Design the housing for a spring bolt that keeps a wheelchair's push handle from leaving its hook on a stair climber. Lengths count from the housing's closed end.

The bolt is 15.7 mm thick and 68 mm long, and its inner end lies at 50 mm when it is out. It should then stand 38 mm clear of the mouth. A knob with a 6 mm neck is screwed into the bolt's side 10 mm from that end, on the side away from the hook arm. The user draws it back 30 mm, and the housing has to limit the stroke both ways. Behind the bolt sits a compression spring, 14.5 mm across and 47 mm long with the bolt out. A 4.76 mm steel plate is welded along the opposite side, from 7 to 63 mm.

The handle can push the bolt sideways with 0.25 kN. Two per machine, 300 a year.

I turn the barrel from 22.225 mm S235 bar, because it has to be welded and one end is closed. It is painted after welding.

The bolt's position makes it 80 mm long: 50 + 68 - 38. A 16 mm bore gives the bolt 0.3 mm of play and leaves a 3.1 mm wall, enough for a weld along one side. The bore stops 3 mm before the end. That floor carries the spring and leaves it exactly 47 mm.

The knob's neck runs in a milled slot, 6.3 mm wide, with its end centres at 30 and 60 mm. The slot is the stop in both directions and also keeps the bolt from turning. It lies opposite the weld, so heat and spatter stay away from it.

From the slot's end to the mouth 17 mm of closed tube remains. There the barrel bears the sideways push of the handle.

The part in FreeCAD (millimetres):

```python
"""Clamp barrel."""

import FreeCAD as App
import Part
from FreeCAD import Vector

BREAK = 0.5  # lead-in chamfers
BARREL_U = 110
BARREL_L = 80
BARREL_D = 22.225
BARREL_BORE = 16
BARREL_END = 3
BOLT_L = 68
BOLT_OUT = 38
BOLT_TRAVEL = 30
KNOB_AT = 10
KNOB = (6, 4, 12, 9)
KNOB_SLOT = KNOB[0] + 0.3
BOLT_U = BARREL_U + BARREL_L + BOLT_OUT - BOLT_L

KNOB_Z = BOLT_U + KNOB_AT - BARREL_U

barrel = Part.makeCylinder(BARREL_D / 2, BARREL_L)
barrel = barrel.makeChamfer(BREAK, [e for e in barrel.Edges if isinstance(e.Curve, Part.Circle)])
bore = Part.makeCylinder(BARREL_BORE / 2, BARREL_L, Vector(0, 0, BARREL_END))

r = KNOB_SLOT / 2
low, high = KNOB_Z - BOLT_TRAVEL, KNOB_Z
outline = Part.Wire([
    Part.LineSegment(Vector(0, r, low), Vector(0, r, high)).toShape(),
    Part.Arc(Vector(0, r, high), Vector(0, 0, high + r), Vector(0, -r, high)).toShape(),
    Part.LineSegment(Vector(0, -r, high), Vector(0, -r, low)).toShape(),
    Part.Arc(Vector(0, -r, low), Vector(0, 0, low - r), Vector(0, r, low)).toShape(),
])
slot = Part.Face(outline).extrude(Vector(BARREL_D, 0, 0))

result = barrel.cut(bore).cut(slot)
Part.show(result)
```
